Two rails under a toy car's deck must stay parallel and square. One of these plates joins them near each end.

Measured from the deck's underside and the car's centreline:

- The rails' inner faces are 48 mm apart, and each rail is 3 mm thick and 15 mm high.
- Each has a slot of 6.92 mm high by 2.92 mm wide, centred 7.5 mm down.
- A 2 mm axle turns 5.5 mm from the plate's middle plane, 10 mm down.
- A child may squeeze the rails together with 20 N, and one plate may have to take it all.
- It is pushed together by hand, without glue, and must not work loose in play.

Quantity: 100,000 a year.

The plate works as a strut and a square. I cut it by laser from 3 mm plywood, which stays 3 mm clear of the axle's surface.

Its ends are 15 mm high, like the rails, so they bear over the full height and keep the corner square. Between them only a 7.5 mm beam remains. A 20 N squeeze at the bottom edge acts 11.25 mm off that beam's middle: 225 N mm over 28 mm³ gives 8 MPa in bending, which plywood bears.

The tabs sit 4 to 11 mm down, partly below the beam, so legs 5.5 mm wide at each end back them over their whole height.

Each tab is 7 mm against a 6.92 mm slot. Two slits, 1.3 mm either side of its middle, let the outer fingers give as it goes in.

The part in FreeCAD (millimetres):

```python
"""Cross plate."""

import FreeCAD as App
import Part
from FreeCAD import Vector

PLY = 3  # a pale plywood such as basswood; set to each batch's measured thickness, which all slots follow
KERF = 0.15  # a slit is one pass of the beam
PLATE_TAB = 7
TAB_LEAD = 0.3  # chamfer on a tab's corners
SLIT_ROOT = 1.5  # slits reach this far into the plate, so that a tab's fingers spring
TAB_SLITS = (-1.3, 1.3)
CORNER = 2.5
RAIL_H = 15
BEAM_H = 7.5
RAIL_GAP = 48
CROSS_LEG = 5.5


def mirrored(half):
    """The corners of a left-right symmetric outline from those of its right half."""
    return [*half, *[(-x, y) for x, y in reversed(half)]]


end, leg = RAIL_GAP / 2, RAIL_GAP / 2 - CROSS_LEG
tip = end + PLY
tab_y = -RAIL_H / 2
low, high = tab_y - PLATE_TAB / 2, tab_y + PLATE_TAB / 2

corners = mirrored([
    (leg, -BEAM_H), (leg, -RAIL_H), (end, -RAIL_H),
    (end, low), (tip - TAB_LEAD, low), (tip, low + TAB_LEAD),
    (tip, high - TAB_LEAD), (tip - TAB_LEAD, high), (end, high),
    (end, 0),
])
outline = Part.makePolygon([Vector(x, y, 0) for x, y in corners + corners[:1]])
plate = Part.Face(outline).extrude(Vector(0, 0, PLY))

# Round the upright edges on the inside of the legs
leg_edges = [e for e in plate.Edges
             if abs(abs(e.CenterOfMass.x) - leg) < 1e-4 and e.BoundBox.ZLength > PLY / 2]
plate = plate.makeFillet(CORNER, leg_edges)

# What the beam takes out along the slits, each from its root outward
kerfs = [Part.makeBox(SLIT_ROOT + PLY + KERF, KERF, PLY,
                      Vector(end - SLIT_ROOT - KERF / 2, tab_y + at - KERF / 2, 0))
         for at in TAB_SLITS]
kerfs += [kerf.mirror(Vector(0, 0, 0), Vector(1, 0, 0)) for kerf in kerfs]

result = plate.cut(kerfs)
Part.show(result)
```
